Under the die-cast cover at the back of a servo motor sits a circuit board whose plugs bear 105 °C. The motor's rear shield can reach 110 °C in air of 40 °C. This piece lies between shield and cover, and must slow the heat without spoiling the seal. Datum: the motor's axis, with 90° up.

- Cover's foot: a disc of radius 51.5 mm, cut flat 50.5 mm below the axis, with a round-ended arm 42 mm wide whose end is centred 59 mm above it. Four ears of radius 6.5 stand on radius 55, at 45, 135, 230 and 310°.
- Opening: radius 45, with an arm 29 mm wide to the same centre.
- M4 screws through the ears clamp it; a rubber gasket presses on it round the opening.
- Protection IP65.
- Yearly need: 5,000.

The cover's foot settles the outline, so the choices left are material and thickness. The material has to insulate, yet bear screw pressure at 110 °C for years without creeping, or the gasket would lose its squeeze. PPSU softens only near 220 °C.

The sheet is 2 mm thick. With it I expect the cover at about 90 °C and the board at about 99 °C, which a heat run has to confirm.

The sheet is cut on a steel-rule die, with outline, opening and four 4.5 mm screw holes in one stroke. It is flat on both sides. One side is bonded to the shield, which seals that joint, and the other gives the gasket a smooth face.

The part in FreeCAD (millimetres):

```python
"""Heat barrier."""

import math
import FreeCAD as App
import Part
from FreeCAD import Vector

M4_HOLE = 4.5
COVER_R = 48
COVER_WALL = 3
COVER_RIM = 3.5
COVER_SCREW_R = 55
COVER_EAR_R = 6.5
COVER_FLAT = 50.5
TOWER_W = 35
SOCKET_Y = 59
COVER_ANGLES = [45, 135, 230, 310]
BARRIER_T = 2  # heat barrier under the cover: with the shield at 110 C in air of 40 C, the cover reaches 90 C and the board 99 C


def polar(r, angle):
    return r * math.cos(math.radians(angle)), r * math.sin(math.radians(angle))


def ring_of(r, angles, z=0):
    return [Vector(*polar(r, angle), z) for angle in angles]


def round_with_tower(r, width):
    """A disc of radius r with a round-ended tower of the given width towards +y."""
    disc = Part.makeCylinder(r, BARRIER_T)
    tower = Part.makeBox(width, SOCKET_Y, BARRIER_T, Vector(-width / 2, 0, 0))
    tower_end = Part.makeCylinder(width / 2, BARRIER_T, Vector(0, SOCKET_Y, 0))
    return disc.multiFuse([tower, tower_end]).removeSplitter()


def cover_mouth(grow):
    """The opening of the encoder cover, offset outward by grow."""
    return round_with_tower(COVER_R - COVER_WALL + grow, TOWER_W - 2 * (COVER_WALL - grow))


def cover_rim():
    rim = round_with_tower(COVER_R + COVER_RIM, TOWER_W + 2 * COVER_RIM)
    ears = [Part.makeCylinder(COVER_EAR_R, BARRIER_T, p) for p in ring_of(COVER_SCREW_R, COVER_ANGLES)]
    rim = rim.multiFuse(ears).removeSplitter()

    # upright edges where the ears and the tower meet the disc
    corners = []
    for e in rim.Edges:
        c = e.CenterOfMass
        if (abs(c.z - BARRIER_T / 2) < 0.01
                and abs(math.hypot(c.x, c.y) - COVER_R - COVER_RIM) < 0.01
                and abs(c.y) > 1):
            corners.append(e)
    rim = rim.makeFillet(3, corners)

    flat = Part.makeBox(COVER_R, COVER_RIM, BARRIER_T, Vector(-COVER_R / 2, -COVER_FLAT - COVER_RIM, 0))
    return rim.cut(flat)


barrier = cover_rim().cut(cover_mouth(0))
for p in ring_of(COVER_SCREW_R, COVER_ANGLES):
    barrier = barrier.cut(Part.makeCylinder(M4_HOLE / 2, BARRIER_T, p))

result = barrier.removeSplitter()
Part.show(result)
```
